A battery cartridge is a steel tray, open on one long side, where the batteries' live tabs are. The lid closes that side.

Datum: the tray's middle (x towards the open side), front edge (y backward), underside (z).

- Floor: top at z 1. Two tabs rise from its edge to z 10, at y 3 to 21 and 554 to 584; their inner faces are at x 52.5.
- Roof: top at z 158, edge at x 50, with a pilot hole for a 2.9 mm tapping screw at x 45, y 295.
- The front panel ends at y 1.5, the tray at y 590.
- Live tabs reach x 45.9. Keep 5.5 mm from them; an insulating film is glued inside the lid.
- The next cartridge begins at x 55.5. The cartridge is lifted 3.5 mm to pass under a shelf edge at z 166, screw head (2.4 mm) included.
- It comes off for battery work. 16,000 a year.

The tray offers two tabs below and one screw hole above, so the lid is lowered behind the tabs until a flange lands on the roof. The tabs hold the lower edge and the flange locates the upper one, which leaves a single screw to undo.

The flange is 16 mm wide and overlaps the roof by 13.5 mm, enough to surround the screw. Headroom is tight. Flange, screw head and lift reach 158 + 1 + 2.4 + 3.5 = 164.9 mm, 1.1 mm below the shelf's edge. That is one reason for 1 mm sheet.

Clearance to the live tabs is the other. The lid's inner face lies at x 51.5, which is 5.6 mm from them. Thicker metal behind the same tabs would eat into the 5.5 mm required.

The sheet starts 0.5 mm behind the front panel and stops 1 mm above the floor, clear of the bends of the tabs.

Galvanised steel needs no paint, and bare metal touches the tray and so earths the lid. For 16,000 a year a die pierces and blanks it in one stroke; one fold follows.

CAD program (OpenSCAD, mm):

```openscad
// Cartridge lid. Here x = 0 is its outside face, which lies at x 52.5 from the tray's middle; y and z are the tray's.

$fn = 96;

TRAY_W = 107;
TRAY_H = 158;
TRAY_L = 590;
TRAY_T = 1;
LID_SCREW_X = 45;
LID_SCREW_Y = TRAY_L / 2;

lid_start = 2;
flange_depth = 16;
screw_d = 3.2;
eps = 0.01;

function arc(centre, r, start, end, steps = $fn / 4) =
    [for (i = [0 : steps])
        let (a = start + (end - start) * i / steps)
        centre + r * [cos(a), sin(a)]];

// Section of bent sheet, with its outside faces at x = 0 and z = top; the inside radius is t.
module folded(bottom, top, depth, t) {
    bend = [-2 * t, top - 2 * t];
    polygon(concat(
        [[0, bottom]],
        arc(bend, 2 * t, 0, 90),
        [[-depth, top], [-depth, top - t]],
        arc(bend, t, 90, 0),
        [[-t, bottom]]
    ));
}

screw_x = LID_SCREW_X - TRAY_W / 2 + TRAY_T;

difference() {
    translate([0, TRAY_L, 0])
        rotate([90, 0, 0])
            linear_extrude(height = TRAY_L - lid_start)
                folded(2 * TRAY_T, TRAY_H + TRAY_T, flange_depth, TRAY_T);

    translate([screw_x, LID_SCREW_Y, TRAY_H - eps])
        cylinder(d = screw_d, h = TRAY_T + 2 * eps);
}
```
